The rover's body frame needs members that tie its left and right side rails together and carry the deck or the floor. The side rails are 25 mm square tube in 6061 aluminium, 597 mm apart between their inner faces, and your member must end flush with them above and below.

Measure from mid-length. The deck or floor lies on one face and is held by M5 screws at ±75 and ±235 mm. An end panel lies on the adjoining outer face and is held by M4 screws at ±260 mm. Both sheets must lie flat, and the screws go in from outside with no access behind.

Worst load: 650 N downward through the deck, half of it at each of two points 165 mm from the middle. The air is damp and dusty. We need twelve a year, and one version should serve all positions.

The member must match 25 mm rails and join to 6061, so I use the same 25 × 2 mm square tube in 6061-T6, sawn to 597 mm and welded between them.

Taken as simply supported, each 325 N load acts 133.5 mm from an end and gives 43 N m. The tube's section modulus is 1,308 mm³, hence 33 MPa, or roughly 40 MPa where a screw hole weakens the top wall. That is low even for welded 6061.

A 2 mm wall is too thin for an M5 or M4 thread, and nobody can reach behind it. Blind rivet nuts solve both. Their holes are 7 mm for M5 and 6 mm for M4, each countersunk by 0.5 mm a side, so that the nuts end flush and the sheets lie flat.

All six rails get both rows of holes. Rails away from the end panels have two spare holes, and the upper front rail, which the deck does not reach, has four. That costs less than keeping a second version.

The part in FreeCAD (millimetres):

```python
"""Cross rail."""

import FreeCAD as App
import Part
from FreeCAD import Vector

SKIN = 1.5
LEAD_IN = 0.5
TUBE = 25
TUBE_WALL = 2
RIVET_NUTS = {4: (6, 10, 4.5), 5: (7, 12, 5.5)}  # hole, length and threaded length of the flush rivet nuts that take the panels' screws
BODY_X = 325
FRAME_X = BODY_X - SKIN
CROSS_L = 2 * (FRAME_X - TUBE)
CROSS_FACE_HOLES, CROSS_SIDE_HOLES = (-235, -75, 75, 235), (-260, 260)


def square_tube(side, wall, length):
    """Along y, about the origin."""
    bore = side - 2 * wall
    outer = Part.makeBox(side, length, side, Vector(-side / 2, -length / 2, -side / 2))
    inner = Part.makeBox(bore, length, bore, Vector(-bore / 2, -length / 2, -bore / 2))
    return outer.cut(inner)


def wall_holes(side, spots):
    """Places on one wall of a frame tube."""
    normal = Vector(*side)
    return [(normal * (TUBE / 2) + Vector(0, y, 0), normal) for y in spots]


def frame_tube(length, *seated):
    """seated: the places of rivet nuts, with their size."""
    tube = square_tube(TUBE, TUBE_WALL, length)
    for places, size in seated:
        radius = RIVET_NUTS[size][0] / 2
        for origin, normal in places:
            hole = Part.makeCylinder(radius, TUBE_WALL + 1, origin, normal * -1)
            lead_in = Part.makeCone(radius + LEAD_IN, radius, LEAD_IN, origin, normal * -1)
            tube = tube.cut(hole).cut(lead_in)
    return tube


FACE_NUTS = wall_holes((0, 0, 1), CROSS_FACE_HOLES)
END_NUTS = wall_holes((1, 0, 0), CROSS_SIDE_HOLES)

result = frame_tube(CROSS_L, (FACE_NUTS, 5), (END_NUTS, 4))
Part.show(result)
```
